This part holds the guide blocks on which a robot's vertical arm slides. Datum is the saddle's top, on the arm's centre line; −y is forward.

Four size-25 blocks have their faces at y = −110, centred at x = ±82, z = 114 and −10. Each has M6 holes 35 × 35. Two 20 mm braces stand behind, at x = ±112 to ±132, z = 0 to 252. Their front edges have M8 threads at x = ±122, z = 25, 125 and 225. A 66 mm wide pinion, 79.5 tip radius, turns about y = −181.5, z = 92. It meets a rack whose tips pass at y = −108. Below z = 0 the part drops through a saddle opening, ±111 wide, with its front edge at y = −136. At the frame's end it passes between two belt idlers, which stand from x = ±103.5 outwards and reach up to z = −60. Their forks stand from x = ±97 outwards and reach up to z = −86.

It also takes two stops. The rising arm brings 190 J to two 40 mm buffers with M8 studs, hung from this part at x = ±55. At the frame's end, two more buffers strike its front at x = ±30, z = −70, with 200 J in 16 mm. Make 60 yearly.

Blocks in one plane ask for one flat plate, milled from 20 mm aluminium 6061-T6. All block screws go in from the front, with their heads sunk. The plate's back is 2 mm clear of the rack's tips.

The pinion has to pass through. At the plate's front its half chord is √(79.5² − 51.5²) = 61 mm, so the window is 136 high and 76 wide. That leaves 7 mm above and below and 5 mm each side.

From z = 7 down the plate narrows to ±108. Below z = −45 it tapers to ±75 at its end, z = −95, and so passes 5 mm beside the idlers. The arm's buffers screw into that lower edge at mid-thickness, so they press in the plate's own plane.

The front stop bends the tongue. 200 J in 16 mm averages 12.5 kN. At the lowest braced row of counterbores that gives about 85 MPa. A peak of twice that, 170 MPa, is still below the alloy's yield of about 240 MPa.

The model, in CadQuery:

```python
"""Upright."""

import cadquery as cq

PITCH = {3: 0.5, 4: 0.7, 5: 0.8, 6: 1, 8: 1.25, 10: 1.5, 12: 1.75, 16: 2, 20: 2.5}  # ISO 261, coarse
CLEARANCE = {3: 3.4, 4: 4.5, 5: 5.5, 6: 6.6, 8: 9, 10: 11, 12: 13.5, 16: 17.5, 20: 22}  # ISO 273, medium
COUNTERBORE = {3: 6.5, 4: 8.2, 5: 9.5, 6: 11, 8: 14.5, 10: 17.5, 12: 19.5}
GUIDE_M, GUIDE_TOP, GUIDE_ALONG, GUIDE_ACROSS = 6, 40, 35, 35
LIFT_MESH_FACE = 66


def grid(xs, zs):
    return [(x, z) for x in xs for z in zs]


def both(half, middle=0):
    return (middle - half, middle + half)


BUFFER = (40, 35, 8)
COLUMN_FACE = -70
LIFT_RAIL_X = 82
LIFT_BLOCKS = grid(both(LIFT_RAIL_X), (114, -10))
LIFT_BLOCK_SCREWS = [
    p for x, z in LIFT_BLOCKS for p in grid(both(GUIDE_ACROSS / 2, x), both(GUIDE_ALONG / 2, z))
]
UPRIGHT_T, UPRIGHT_X, UPRIGHT_H, TONGUE_X, TONGUE_Z = 20, 132, 252, 108, -95
UPRIGHT_Y = (COLUMN_FACE - GUIDE_TOP - UPRIGHT_T, COLUMN_FACE - GUIDE_TOP)
BRACE_SCREWS = grid(both(UPRIGHT_X - UPRIGHT_T / 2), (25, 125, 225))
LIFT_AXIS_Z = 92
LIFT_BUFFER_X, LIFT_BUFFER_Y = 55, sum(UPRIGHT_Y) / 2  # a buffer on each side of the rack stops the rising arm


def mirrored(half):
    return half + [(-x, z) for x, z in reversed(half)]


def tapped(at, m, depth):
    """Blind threads, with the tap drill three pitches deeper."""
    pitch = PITCH[m]
    drill = round(m - pitch + 0.01, 1)
    bottom = depth + 3 * pitch
    return (
        cq.Workplane("XZ", origin=at)
        .polyline([
            (0, 0), (m / 2, 0), (m / 2, depth), (drill / 2, depth),
            (drill / 2, bottom), (0, bottom + 0.3 * drill),
        ])
        .close()
        .revolve(360, (0, 0, 0), (0, 1, 0))
    )


plate = (
    cq.Workplane("XZ", origin=(0, UPRIGHT_Y[1], 0))
    .polyline(mirrored([
        (LIFT_BUFFER_X + BUFFER[0] / 2, TONGUE_Z), (TONGUE_X, -45), (TONGUE_X, 7),
        (UPRIGHT_X, 7), (UPRIGHT_X, UPRIGHT_H),
    ]))
    .close()
    .extrude(UPRIGHT_T)
)
plate = plate.edges("|Y and >Z").fillet(8)
plate = (
    plate.edges("|Y")
    .edges(cq.selectors.BoxSelector((-TONGUE_X - 1, UPRIGHT_Y[0] - 1, 6), (TONGUE_X + 1, UPRIGHT_Y[1] + 1, 8)))
    .fillet(6.5)
)

window = (
    cq.Workplane("XZ", origin=(0, UPRIGHT_Y[1], LIFT_AXIS_Z))
    .rect(2 * (LIFT_MESH_FACE / 2 + 5), 2 * 68)
    .extrude(UPRIGHT_T)
    .edges("|Y")
    .fillet(7)
)
plate = plate.cut(window)

for m, grip, points in ((GUIDE_M, 13, LIFT_BLOCK_SCREWS), (8, 11, BRACE_SCREWS)):
    plate = (
        plate.copyWorkplane(cq.Workplane("XZ", origin=(0, UPRIGHT_Y[0], 0)))
        .pushPoints(points)
        .cboreHole(CLEARANCE[m], COUNTERBORE[m], UPRIGHT_T - grip)
    )

for x in both(LIFT_BUFFER_X):
    plate = plate.cut(tapped((x, LIFT_BUFFER_Y, TONGUE_Z), BUFFER[2], 2 * BUFFER[2]))

result = plate
```
